To mount a 25 kg box on busbar trunking, the fitter first hangs its right end on the trunking's upper rail, then swings the left end in. This part does the hanging. Sizes are from the rail's top edge, at the hanging line.
- The rail is 3 mm thick and 16 mm high. With the box home, the rail's front is 8 mm from the box's back.
- The box must turn a few degrees about the hanging line, and be easy to hook on overhead.
- Two M6 studs stand out of the box's back, 18 mm up, at 22 and 46 mm to the left. They are 10.5 mm long.
- The box's back ends 60 mm up and 30 mm to the right.
- Load: 250 N down. The box also tips forward about buffers 210 mm below, which pulls 130 N outward at the rail.
- Indoor halls, 35 °C.
- One a unit, so 2,000 a year.

The hook is cut by laser from 3.42 mm S235, bent once and zinc plated. The bend makes a foot that lies on the box's back and a leg that stands out from it, edge-on to the rail. The leg touches only 3.4 mm of the rail's length, so the box can swing about it.

The leg's lower edge sits on the rail, and a finger drops 15 mm behind it, 1 mm less than the rail's height. The throat is 11.5 mm deep for a rail whose back is at 11. The finger's front slopes away by 3 mm toward its tip, which helps it find the gap behind the rail.

The whole foot lies above the rail. Its nuts stand 9.4 mm off the box, so they would foul the trunking lower down.

The outward pull bends the foot between leg and first stud: 130 x 22 / 57 = 50 MPa across the stud's hole.

The part in CadQuery (millimetres):

```python
"""Hook. Hangs on the trunking's upper rail; the box swings in about it."""

import cadquery as cq

HEAVY = 3.42
CLEAR_6 = 6.6
STAND_OFF = 8
TRUNK_RAIL = 3
HOOK_W = 36
HOOK_HOLES = (-22, -46)
RAIL_BACK = STAND_OFF + TRUNK_RAIL

throat, depth = RAIL_BACK + 0.5, RAIL_BACK + 14

# The bent sheet
sheet = (
    cq.Workplane("XY")
    .polyline([
        (HOOK_HOLES[1] - 12, 0),
        (HEAVY / 2, 0),
        (HEAVY / 2, depth),
        (-HEAVY / 2, depth),
        (-HEAVY / 2, HEAVY),
        (HOOK_HOLES[1] - 12, HEAVY),
    ])
    .close()
    .extrude(HOOK_W)
    .edges(cq.selectors.NearestToPointSelector((-HEAVY / 2, HEAVY, HOOK_W / 2)))
    .fillet(HEAVY)
    .edges(cq.selectors.NearestToPointSelector((HEAVY / 2, 0, HOOK_W / 2)))
    .fillet(2 * HEAVY)
)

# The tongue that drops behind the rail
tongue = (
    cq.Workplane("YZ")
    .polyline([(throat, 0), (throat, -9), (throat + 3, -15), (depth - 4, -15), (depth, 0)])
    .close()
    .extrude(HEAVY / 2, both=True)
)

result = (
    sheet.union(tongue)
    .copyWorkplane(cq.Workplane("XZ", origin=(0, 0, HOOK_W / 2)))
    .pushPoints([(x, 0) for x in HOOK_HOLES])
    .hole(CLEAR_6)
)
```
